A servo turns this gripper finger, and the finger in turn drives its partner by gear teeth, one to one.

With the pivot as origin, x points away from the partner and y to the tip. The partner's pivot is at x = -22.5. Its teeth are module 1.25, 20 degrees, 18 to a full circle, with a tip radius of 12.25 mm. Both fingers open 47 degrees from closed, where the jaws meet at x = -11.25. Closed, the partner has a gap between two teeth on the line from pivot to pivot.

The servo's horn is 19.5 mm across, with four M2 threads on a 14 mm circle and a 4 mm screw head in the middle. A second plate is held parallel by two M3 spacers, at (-0.7, 16) and (-0.7, 47). The tip should lie about 60 mm from the pivot.

The jaws press with up to 1.5 N, 56 mm out, on light blocks and balls. If only the partner is blocked, the stalled servo's whole 0.18 N m passes through the teeth. Make 2,000 a year, at low cost.

Finger and gear can be one flat piece, so the laser cuts the teeth along with the outline in 1.5 mm 5052 aluminium. No separate gear has to be bought or aligned.

With the partner blocked, the teeth carry 180 / 11.25 = 16 N at the pitch circle. Even at the tip of one tooth, 2.56 mm above its root, this makes about 46 MPa, far below the sheet's yield. Six teeth cover the 47 degrees. Between their roots and the horn's screw holes 1.6 mm of metal remains.

The jaw lies at x = -11.2, so closed fingers leave 0.1 mm between them and don't jam. Six serrations, 2 mm apart and 0.8 mm deep, help to hold smooth blocks.

The tip is at y = 62. Windows lighten the blade but leave 3 mm round each spacer hole. The centre hole is 6 mm, for the horn's screw head.

The part in FreeCAD (millimetres):

```python
"""Drive finger."""

from math import acos, cos, degrees, pi, radians, sin, tan

import FreeCAD as App
import Part
from FreeCAD import Vector

FINGER = 62
M2_CLEAR = 2.2
M3_CLEAR = 3.2
HORN_PCD = 14
HORN_HOLES = [(HORN_PCD / 2, 0), (0, HORN_PCD / 2), (-HORN_PCD / 2, 0), (0, -HORN_PCD / 2)]
SHEET = 1.5
MODULE, TEETH, PRESSURE_ANGLE, BACKLASH = 1.25, 18, 20, 0.2
PITCH_R = MODULE * TEETH / 2
TIP_R, ROOT_R = PITCH_R + 0.8 * MODULE, PITCH_R - 1.25 * MODULE  # stub teeth: the partner's tips pass 0.5 clear of the horn
DRIVE_TEETH = (20, 0, -20, -40, -60, -80)
FINGER_ROOT_R = 11
FINGER_BACK = [(4.3, 10.5), (4.3, 20.5), (7.8, 24), (7.8, 45.5), (-8.2, FINGER)]
FINGER_FRONT = [(-7.2, 45.5), (-7.2, 17), (-8.7, 15.3), (-8.7, 12), (-7.2, 10.5)]
SERRATIONS, SERRATION_PITCH, SERRATION_DEPTH = 6, 2, 0.8
JAW_X = 0.05 - PITCH_R
FINGER_WINDOWS = [[(3.8, 47), (3.8, 33.5), (-3.2, 38), (-3.2, 47)], [(-3.2, 34.5), (3.8, 30), (3.8, 25.5), (1.5, 23), (1.5, 18), (-3.2, 18)]]
SPACERS = [(-0.7, 16), (-0.7, 47)]
SPACER_LAND = 4.6
UP = Vector(0, 0, 1)


def polar(radius, angle):
    return radius * cos(radians(angle)), radius * sin(radians(angle))


def plate(corners):
    """A sheet with this polygon as its outline."""
    points = [Vector(x, y, 0) for x, y in corners]
    return Part.Face(Part.makePolygon(points + points[:1])).extrude(UP * SHEET)


def discs(radius, centres):
    return [Part.makeCylinder(radius, SHEET, Vector(x, y, 0)) for x, y in centres]


def upright_edges(shape):
    return [e for e in shape.Edges if e.BoundBox.ZLength > SHEET / 2]


def horn_pattern(centre):
    """Centre hole and four M2 clearance holes of a disc horn."""
    return discs(centre / 2, [(0, 0)]) + discs(M2_CLEAR / 2, HORN_HOLES)


def finger_blade():
    """The part that all four finger plates share: serrated jaw, truss windows and spacer holes."""
    jaw = []
    for k in range(SERRATIONS):
        y = FINGER - 1 - k * SERRATION_PITCH
        jaw += [(JAW_X, y + 0.3), (JAW_X, y - 0.3)] + [(JAW_X + SERRATION_DEPTH, y - SERRATION_PITCH / 2)] * (k < SERRATIONS - 1)
    windows = []
    for corners in FINGER_WINDOWS:
        window = plate(corners).cut(discs(SPACER_LAND, SPACERS))
        windows.append(window.makeFillet(0.5, upright_edges(window)))
    blade = plate(FINGER_BACK + [(JAW_X + SERRATION_DEPTH, FINGER)] + jaw + FINGER_FRONT)
    rounded = [
        e for e in upright_edges(blade)
        if e.CenterOfMass.y > FINGER_BACK[0][1] + 1 and e.CenterOfMass.x > JAW_X + 2
    ]
    blade = blade.makeFillet(1.5, rounded)
    return blade.cut(windows + discs(M3_CLEAR / 2, SPACERS))


def tooth_half_angle(radius):
    """Half the angle that an involute tooth takes at this radius."""
    involute = lambda angle: tan(angle) - angle
    base = PITCH_R * cos(radians(PRESSURE_ANGLE))
    return degrees((pi * MODULE - BACKLASH) / (4 * PITCH_R) + involute(radians(PRESSURE_ANGLE)) - involute(acos(min(base / radius, 1))))


def finger_root(teeth):
    """The round root of a geared finger with its toothed sector."""
    base = PITCH_R * cos(radians(PRESSURE_ANGLE))
    left, right = [
        [Vector(*polar(r, side * tooth_half_angle(r))) for r in (base, PITCH_R + 0.2, TIP_R)]
        for side in (1, -1)
    ]
    outline = [
        Part.LineSegment(Vector(0, 0, 0), left[0]),
        Part.Arc(*left),
        Part.LineSegment(left[2], right[2]),
        Part.Arc(*right[::-1]),
        Part.LineSegment(right[0], Vector(0, 0, 0)),
    ]
    tooth = Part.Face(Part.Wire([curve.toShape() for curve in outline])).extrude(UP * SHEET)

    # the seam of the disc lies in the sector that is cut away
    root = Part.makeCylinder(FINGER_ROOT_R, SHEET).rotated(Vector(0, 0, 0), UP, 180)
    root = root.cut(plate([(0, 0)] + [polar(2 * TIP_R, angle) for angle in (125, 200, 300)] + [polar(ROOT_R, 275)]))
    neck = plate([FINGER_BACK[0], FINGER_FRONT[-1], (FINGER_FRONT[-1][0], 0), (FINGER_BACK[0][0], 0)])
    root = root.fuse([Part.makeCylinder(ROOT_R, SHEET), neck]).removeSplitter()
    return root.fuse([tooth.rotated(Vector(0, 0, 0), UP, 180 - angle) for angle in teeth]).removeSplitter()


finger = finger_blade().fuse(finger_root(DRIVE_TEETH)).removeSplitter()
finger = finger.cut(horn_pattern(6)).removeSplitter()

result = finger
Part.show(result)
```
